Two of these, 100,000 a year, lift the sliding latch of a cabinet's filter cover and hold it up for years in damp, dusty air. From the centre of a 2.4 mm peg on the cover, one end bears up on a fixed seat about 13 mm to one side, the other on a latch seat from 12 to 14.5 mm to the other side, both seats 1.8 mm above the centre, and the latch moves 2 mm down. Each spring should give at least 0.7 N at rest and at most 2.5 N pressed, in a space 1.8 mm deep along the peg; its moving end must stay within reach of an assembly pin beyond the latch, which ends 14.5 mm from the peg.

A space only 1.8 mm deep leaves room for one flat coil. In 0.6 mm wire at 0.7 mm pitch it takes 1.3 mm. Stainless spring steel 301 resists damp and keeps its preload, and a wire former makes the coil and both legs in one go.

The coil's 1.7 mm mean radius gives a 2.8 mm bore, which hangs on the peg with 0.4 mm of play. In place, the two straight legs run in opposite directions. The spring is wound 12° further open, and that is its preload.

The rate is about 1.1 N·mm per degree. On a 12 mm arm, 12° gives 1.1 N at rest, and the 9.5° added by 2 mm of travel brings it to 2.0 N. The wire then sees 24 N·mm / 0.0212 mm³, about 1,100 MPa, which spring-hard wire bears.

The legs are 17 mm long, so the moving one stands 2.5 mm past the latch, where a pin can hold it down during assembly.

The model, in CadQuery:

```python
"""Latch spring, drawn in place with its 12° of preload taken up.

Up is +X; Z is the coil's axis, which hangs 0.2 mm below the peg's centre.
"""

import cadquery as cq

SPRING_WIRE = 0.6
SPRING_R = 1.7
SPRING_PITCH = 0.7
SPRING_ARM = 14
SPRING_LEG = SPRING_ARM + 3  # the moving leg's end stands out past the latch, to be held down while the latch is laid on

coil = cq.Wire.makeHelix(SPRING_PITCH, SPRING_PITCH, SPRING_R).Edges()[0]
start, end = coil.startPoint(), coil.endPoint()
leg = cq.Edge.makeLine(start - cq.Vector(0, SPRING_LEG, 0), start)
other_leg = cq.Edge.makeLine(end, end + cq.Vector(0, SPRING_LEG, 0))
path = cq.Wire.assembleEdges([leg, coil, other_leg])

spring = (
    cq.Workplane("ZX", origin=(SPRING_R, -SPRING_LEG, 0))
    .circle(SPRING_WIRE / 2)
    .sweep(path, isFrenet=True, transition="transformed")
)

result = spring
```
